Close a relay socket from below, support its terminals and hold it on a rail. Datum: socket centre, underside; mm.

- Body: opening 40 wide to y ±24.2, then 36.4 to ±25.5, roof z 6.5; windows 3.7 wide from z 5.4 at y ±15.8.
- Rail: lips 1 thick, seated at z 4.2 between y ±17.7.
- Latch: 21.6 wide from z 1.5 to 5, 12 wide below; slides towards -y from a stop at y -16.8. A body tongue 9.6 wide enters it between y -25.5 and -24.2.
- Nuts: underside z 9 at (±4.65, ±20) and (±13.95, ±20), z 19 at (±15.7, 8.5) and (-15.7, -10). Screws run 2 deeper.
- Eleven fork ends, evenly spaced on a 19.05 circle: z 20.4 at 8.2°, 171.8° and 204.5°, the others z 10.4.
- M4 screws at (±17, -1.6).
- Relay pull 60 N; live metal, class V-0; dry, 40 °C; 300,000 a year.

Closing the chambers, backing the terminals and holding the rail are all done from below, so one injection moulding does all three. PC V0 meets the fire class beside live metal.

Two hooks, each 7 mm wide, reach 1.5 mm behind one rail lip and leave a 1.2 mm slot for its 1 mm thickness. If they take half of the 60 N pull, each carries 15 N at 1.5 mm on a section of 7 x 2.1 mm: 15 x 1.5 / (7 x 2.1² / 6) = 4.4 MPa. At the other end a T-slot guides the latch with 0.15 mm a side, and an opening in its roof admits the tongue.

A pillar ends 0.1 mm under each nut and takes the screwdriver's thrust. Its 4 mm bore clears the screw's end. Under each fork a 3 mm prop takes the push of the entering pin.

Four sloped barbs, 0.65 mm proud, snap into the body's windows. The feet are hollowed to walls of 1.6 to 1.8 mm. Side notches pass the M4 screws.

The part in build123d (millimetres):

```python
"""Socket plate. Closes the chambers, carries straps and nuts, and hooks on the rail"""

from math import cos, radians, sin
from build123d import *

CUT = Mode.SUBTRACT
DRAFT = 0.6
PLAY, SLIDE_PLAY, SNUG = 0.2, 0.15, 0.1
PINS = range(1, 12)
PIN_R = 19.05 / 2
RAIL_Y, RAIL_Z, LIP_Z, HOOK_REACH, HOOK_W = 17.7, 4.2, 3, 1.5, 7
HALF_L = 25.5
WALL = 1.3
SKIRT_X = 20
PLATE_END = 17.9
PLATE_Z = 6.5
LOW_FLOOR = 12
UP_FLOOR = 22
UP_FRONT = -15.5
UP_REAR = 14
BAY_PITCH = 9.3
UP_X = 15.7
SCREW_IN = 5.5
MOUNT_X = 17
MOUNT_Y = -1.6
MOUNT_L = 5.3
CATCH_Y = 15.8
CATCH_W = 3.7
CATCH_Z = 5.4
BAY_X = [(k - 1.5) * BAY_PITCH for k in range(4)]
MOUNTS = [(-MOUNT_X, MOUNT_Y), (MOUNT_X, MOUNT_Y)]
BAYS = {**{n: (x, -HALF_L, LOW_FLOOR) for n, x in zip((5, 6, 7, 8), BAY_X)},
        **{n: (x, HALF_L, LOW_FLOOR) for n, x in zip((2, 1, 11, 10), BAY_X)},
        3: (-UP_X, UP_REAR, UP_FLOOR), 4: (-UP_X, UP_FRONT, UP_FLOOR), 9: (UP_X, UP_REAR, UP_FLOOR)}
FACING = {n: 1 if BAYS[n][1] > 0 else -1 for n in PINS}
SCREWS = {n: (x, y - FACING[n] * SCREW_IN, z) for n, (x, y, z) in sorted(BAYS.items())}
STRAP_T = 1
STRAP_END = 3
FORK_RIVET = 0.6
NUT_L = 7.2
NUT_T = 2
SCREW_D = 3.5
GRIP_X = 10.8
GRIP_Z = 1.5
LATCH_TOP = 5
SLIDER_X = 6
LATCH_SHOULDER = -16.8
TONGUE_X = 4.8
TONGUE_Y = WALL - HALF_L
BARB = 0.65


def pin_angle(n):
    return 90 + (n - 0.5) * 360 / len(PINS)


def pin_at(n, r=PIN_R):
    return r * cos(radians(pin_angle(n))), r * sin(radians(pin_angle(n)))


def drafted(plan, z0, z1, mode=Mode.ADD, taper=DRAFT):
    """Extrudes a plan from z0 to z1, narrowing on the way by the mould's draft."""
    root = Plane((0, 0, z0), z_dir=(0, 0, z1 - z0))
    solids = [Solid.extrude(Pos(0, 0, z0) * face, (0, 0, z1 - z0)) for face in plan.faces()]
    add([s.draft(s.faces().filter_by(Axis.Z, reverse=True), root, taper) if taper else s for s in solids], mode=mode)


def span(xs, ys, mode=Mode.ADD, r=0):
    """A rectangle between two x and two y, with corner radius r."""
    w, h = abs(xs[1] - xs[0]), abs(ys[1] - ys[0])
    with Locations((sum(xs) / 2, sum(ys) / 2)):
        return RectangleRounded(w, h, r, mode=mode) if r else Rectangle(w, h, mode=mode)


def about(half, middle=0):
    return middle - half, middle + half


def block(xs, ys, zs, mode=Mode.ADD, taper=DRAFT, r=0):
    with BuildSketch() as plan:
        span(xs, ys, r=r)
    drafted(plan, *zs, mode, taper)


def rounds(places, d, zs, mode=Mode.ADD, taper=DRAFT):
    with BuildSketch() as plan, Locations(*places):
        Circle(d / 2)
    drafted(plan, *zs, mode, taper)


def track(points, width, mode=Mode.ADD):
    """A band with round ends along the points."""
    for a, b in zip(points, points[1:]):
        SlotCenterPoint((Vector(a) + Vector(b)) / 2, b, width, mode=mode)


def outline(*points, mode=Mode.ADD):
    add(Face(Wire.make_polygon(points)), mode=mode)


edge, end, barb = SKIRT_X - SLIDE_PLAY, PLATE_END, CATCH_Z + SNUG
with BuildPart() as plate:
    with BuildSketch(Plane.XY.offset(RAIL_Z)):
        Rectangle(2 * end, 2 * HALF_L)
        Rectangle(2 * edge, 2 * (HALF_L - WALL - PLAY))
        for x, y in MOUNTS:
            track([(x, y), (2 * x, y)], MOUNT_L + 2 * PLAY, CUT)
    extrude(amount=PLATE_Z - RAIL_Z)
    with BuildSketch(Plane.XZ.offset(CATCH_Y), Plane.XZ.offset(-CATCH_Y)):
        outline((edge, barb), (edge + BARB, barb), (edge + BARB, barb + PLAY), (edge, PLATE_Z))
        mirror(about=Plane.YZ)
    extrude(amount=CATCH_W / 2 - PLAY, both=True)
    for j in (-1, 1):
        block(about(end), (j * RAIL_Y, j * HALF_L), (RAIL_Z, 0))
    block(about(end - 1.6), (RAIL_Y + 1.8, HALF_L - 1.6), (0, RAIL_Z), CUT)
    for i in (-1, 1):
        block((i * (GRIP_X + 1.8), i * (end - 1.6)), (-RAIL_Y - 1.8, 1.6 - HALF_L), (0, RAIL_Z), CUT)
    with BuildSketch(Plane.XZ.offset(-LATCH_SHOULDER)):  # T-slot for the latch
        span(about(GRIP_X + SLIDE_PLAY), (GRIP_Z - SNUG, LATCH_TOP + SNUG))
    extrude(amount=HALF_L + LATCH_SHOULDER, taper=-DRAFT, mode=CUT)
    block(about(SLIDER_X + PLAY), (-HALF_L, LATCH_SHOULDER), (GRIP_Z, 0), CUT, -DRAFT)
    block(about(TONGUE_X + SNUG), (-HALF_L, TONGUE_Y + SNUG), (LATCH_TOP, PLATE_Z), CUT, 0)
    tip = RAIL_Y - HOOK_REACH
    with BuildSketch(*[Plane.YZ.offset(s * (end - PLAY - HOOK_W / 2)) for s in (-1, 1)]):
        outline((tip, LIP_Z), (tip, LIP_Z - 1), (RAIL_Y + 0.5, 0.5), (RAIL_Y + 0.5, LIP_Z))
    extrude(amount=HOOK_W / 2, both=True)
    for n, (x, y, floor) in SCREWS.items():  # a hollow pillar takes the screwdriver's thrust, a prop the pin's
        under = floor - STRAP_T - SNUG
        rounds([(x, y)], NUT_L - 0.7, (PLATE_Z, under - NUT_T))
        rounds([(x, y)], SCREW_D + 0.5, (PLATE_Z, under - NUT_T), CUT, -DRAFT)
        rounds([pin_at(n)], STRAP_END, (PLATE_Z, under - FORK_RIVET))

result = plate.part
```
